A packing machine stands on a closed box of sheet steel. This part is the floor of that box and passes the machine's weight to four levelling feet.

- The box's walls are 3 mm mild steel. Inside they measure 1,064 × 664 mm, with corners of 7 mm inside radius. The floor meets them all round, flush with their lower edge.
- Feet: M20 studs, at ±467 mm along and ±280 mm across from the floor's centre. Each screws into a steel boss, 50 mm across and 25 mm high, that stands on the floor.
- A 12 mm bearing wall also stands on the floor, lengthwise, with its faces 165 and 177 mm behind the centre.
- Load: 500 kg. On uneven ground two feet may carry it all, 500 × 9.81 / 2 = 2,450 N each.
- Dry food room with crumbs and sugar dust; nothing may fall through.
- 300 a year.

The feet decide the thickness. Each stands 52 mm from the nearest long wall, so 2,450 N gives up to 127 N m in the plate. On a strip 100 mm wide, 8 mm steel then sees about 120 MPa, half the yield of S235. The walls' 3 mm sheet would see 850 MPa and fold.

The walls, the bosses and the bearing wall are all steel, so a floor of S235 can be welded to them and coated with the finished box. It is one flat laser-cut plate, which needs no tool at 300 a year.

The outline fills the walls' inside, 1,064 × 664 mm. Its corners have 8 mm radius against the shell's 7 mm, so the plate seats on the straight walls and doesn't ride on the bends.

The only openings are four 22 mm holes. They pass the M20 studs with 1 mm all round, and the bosses above carry the thread. The rest stays closed against crumbs.

CAD program (CadQuery, mm):

```python
"""Base floor.

x = 0 is the outside of the box's left wall, y = 0 the floor's centre line with +y to the rear, and z = 0 the ground under the feet.
"""

import cadquery as cq

BASE_LENGTH = 1070
BASE_HALF = 335
BASE_BOTTOM = 95
BASE_RADIUS = 10

SHELL = 3
FLOOR_TOP = BASE_BOTTOM + 8
FOOT_THREAD = 20

result = (
    cq.Workplane("XY", origin=(BASE_LENGTH / 2, 0, BASE_BOTTOM))
    .rect(BASE_LENGTH - 2 * SHELL, 2 * (BASE_HALF - SHELL))
    .extrude(FLOOR_TOP - BASE_BOTTOM)
    .edges("|Z")
    .fillet(BASE_RADIUS - 2)
    .copyWorkplane(cq.Workplane("XY", origin=(BASE_LENGTH / 2, 0, FLOOR_TOP)))
    .rarray(BASE_LENGTH - 2 * 68, 2 * 280, 2, 2)
    .hole(FOOT_THREAD + 2)
)
```
